- Carries the rotor of a drone motor in two small ball bearings. 12,000 a year.
- Datum: the lower bearing's underside; up is positive, in mm.
- Bearings: 4 mm bore, at 0 to 4 and 15 to 19.
- Rotor lid: pressed on from 19 to 32 in a 3.98 mm hole, and also held by a grub screw. A cover with a 4.2 mm hole follows, up to 34.
- The rotor pulls upward with 25 N. A 0.3 mm shim under the lower bearing and a standard E-clip for a 3.2 mm groove must pass this to the inner ring.
- The blades are fixed to the lid, so no drive torque passes through the shaft.
- Quick pitching of the aircraft tips the rotor with up to 1 N m.
- Room: nothing below -3 or above 34.

With no torque to carry, the shaft is sized by tipping. 1 N m at the upper bearing gives 32 x 1,000 / (π x 4³) = 160 MPa in a 4 mm shaft. That is safe in hardened 420 stainless, which also needs no coating that would spoil the fits.

The bar is cut to 36.5 mm, from -2.5 to 34, so it ends inside the room below and flush with the cover above. Both ends are tapered to lead into bearings and lid.

The clip's groove, 0.65 mm wide and 3.2 mm across, begins 0.3 mm under the bearing, exactly the shim's thickness. It lies outside both bearings, where there is thrust but no bending. The shaft is hardened to 50 HRC and then ground centreless to 4.003 mm, so any distortion from hardening is removed before the bearings go on.

CAD program (FreeCAD, mm):

```python
"""Motor shaft. Z points up, and the lower bearing's underside is at Z = 6.5 (MOTOR_Z)."""

import FreeCAD as App
import Part
from FreeCAD import Vector

BAND = (-4.5, 2.7)
MOTOR_PLATE_T = 3
POD_SPACER = (4, 2.7, 8)  # outside, inside and length of the spacers under the motor's plate
MOTOR_PLATE_Z = BAND[0] + POD_SPACER[2]
MOTOR_Z = MOTOR_PLATE_Z + MOTOR_PLATE_T
SHIM_T = 0.3  # passes the thrust from the clip to the inner ring
CLIP_Z = MOTOR_Z - SHIM_T
SHAFT_D = 4.003  # 4 j6
MOTOR_SHAFT = [(3.4, 4), (SHAFT_D, 4.3), (SHAFT_D, CLIP_Z - 0.65), (3.2, CLIP_Z - 0.65), (3.2, CLIP_Z), (SHAFT_D, CLIP_Z), (SHAFT_D, 40.2), (3.4, 40.5)]


def half_section(outside):
    """Half the section of a turned piece."""
    back = [(0, outside[-1][1]), (0, outside[0][1])]
    points = [Vector(d / 2, 0, z) for d, z in outside + back]
    return Part.Face(Part.makePolygon(points + points[:1]))


profile = MOTOR_SHAFT

piece = half_section(profile).revolve(Vector(0, 0, 0), Vector(0, 0, 1), 360)

result = piece
Part.show(result)
```
